A robot joint reads its angle from a ring magnet that turns beside a small circuit board. Both sit in an open, muddy hinge and need a shelter.

Datum: joint centre, z along its axis.

- Ceiling: a metal cheek at z = 17, with a 28 mm bearing seat on the axis. Tapping screws, 2.2 mm, come down at (-6.5, 27.5) and (6, 27.5) to z = 12.5.
- Magnet: 24 mm outside, z = 7.5 to 15.5, on a 20 mm hub that goes on downward. Both turn. The magnet is put on from above, after the housing.
- Board: x = -8 to 14, y = 13.6 to 23.6, z = 13.8 to 14.8, chips underneath. It will be potted.
- Its lead, 2.5 mm, leaves toward +x at y = 18.6, z = 13.5.
- Keep clear: a gear hood beyond x = 20; a 13 mm cable plug along x at y = 25, z = 4.
- Forty a year.

The cheek can serve as the lid, so the housing is a tray open at the top: a round cup for the magnet and a pocket for the board. Walls of 1 mm and a lip under the magnet suit printed PA12, with no mould to pay for.

The cup's bore is 24.8 mm, 0.4 mm clear of the magnet. Below, a 1 mm lip closes in to 20.8 mm round the hub and keeps iron grit coarser than the 0.4 mm gap off the magnet. Finer iron dust can still creep in, so the gap must be filled with waterproof grease at assembly. At the top the ring is 30 mm across, so it covers the rim of the bearing seat.

The board rests on a 0.7 mm ledge at z = 13.8. Under it, 1.6 mm of depth takes the chips and the resin. The pocket runs 3 mm past the board for the lead's end, which leaves through a 2.5 mm hole.

The tray's underside is at z = 11.2, 0.7 mm above the cable plug. Two 1.7 mm holes take the tapping screws.

The part in CadQuery (millimetres):

```python
"""Sensor housing. Under the upper cheek, it shuts the magnet in; the angle board is potted in its pocket."""

import cadquery as cq

WINDOW = 34
LEAD_AT = (15, 13.5)
SENSOR_SCREWS = ((-6.5, 27.5), (6, 27.5))
HUB_D = 20
MAGNET = (19, 24, 8)
MAGNET_Z = 7.5
SENSOR_X, SENSOR_Y, SENSOR_Z, SENSOR_T = (-8, 14), (13.6, 23.6), 14.8, 1
SENSOR_PLAY, SENSOR_LEDGE, SENSOR_FLOOR, SENSOR_TAIL = 0.2, 0.7, 12.2, 2.8  # the board's pocket, and the room for the lead's end
HOUSING_T, HOUSING_D, HOUSING_BOSS, MAGNET_GAP = 1, 30, 6, 0.4  # the housing's top covers the upper bearing's seat
LEAD_D = 2.5

SENSOR_LEAD = (sum(SENSOR_Y) / 2, LEAD_AT[1])  # y and z


def sensor_pocket(floor, inset=0):
    return (
        cq.Workplane("XY", origin=((sum(SENSOR_X) + SENSOR_TAIL) / 2, sum(SENSOR_Y) / 2, floor))
        .rect(
            SENSOR_X[1] - SENSOR_X[0] + SENSOR_TAIL + 2 * (SENSOR_PLAY - inset),
            SENSOR_Y[1] - SENSOR_Y[0] + 2 * (SENSOR_PLAY - inset),
        )
        .extrude(top)
    )


top, r, lip = WINDOW / 2, MAGNET[1] / 2 + MAGNET_GAP, MAGNET_Z - MAGNET_GAP
rim, (x, y) = SENSOR_PLAY + HOUSING_T, SENSOR_SCREWS[0]
left, right, near, far = x - HOUSING_BOSS / 2, SENSOR_X[1] + SENSOR_TAIL + rim, SENSOR_Y[0] - rim, y + HOUSING_BOSS / 2
bottom = SENSOR_FLOOR - HOUSING_T

board_box = (
    cq.Workplane("XY", origin=(left, near, bottom))
    .box(right - left, far - near, top - bottom, centered=False)
    .edges("|Z")
    .fillet(HOUSING_T)
)
neck = cq.Workplane("XY", origin=(0, 0, bottom)).box(
    -2 * left, sum(SENSOR_Y) / 2, top - bottom, centered=(True, False, False)
)
magnet_cup = cq.Workplane("XY", origin=(0, 0, lip - HOUSING_T)).circle(r + HOUSING_T).extrude(top - lip + HOUSING_T)

# the hub's hole, the magnet's room and its lead-in
hub_r = HUB_D / 2 + MAGNET_GAP
bore = (
    cq.Workplane("XZ")
    .polyline([(0, 0), (hub_r, 0), (hub_r, lip), (r, lip), (r, top - 0.3), (r + 0.3, top), (0, top)])
    .close()
    .revolve(360, (0, 0, 0), (0, 1, 0))
)
screw_holes = cq.Workplane("XY").pushPoints(SENSOR_SCREWS).circle(1.7 / 2).extrude(top)
lead_hole = cq.Workplane("YZ", origin=(right, 0, 0)).center(*SENSOR_LEAD).circle(LEAD_D / 2).extrude(-SENSOR_TAIL)

housing = (
    cq.Workplane("XY", origin=(0, 0, bottom))
    .circle(HOUSING_D / 2)
    .extrude(top - bottom)
    .union(board_box)
    .union(neck)
    .union(magnet_cup)
    .cut(bore)
    .cut(screw_holes)
    .cut(sensor_pocket(SENSOR_Z - SENSOR_T))
    .cut(sensor_pocket(SENSOR_FLOOR, SENSOR_LEDGE))
    .cut(lead_hole)
)

result = housing
```
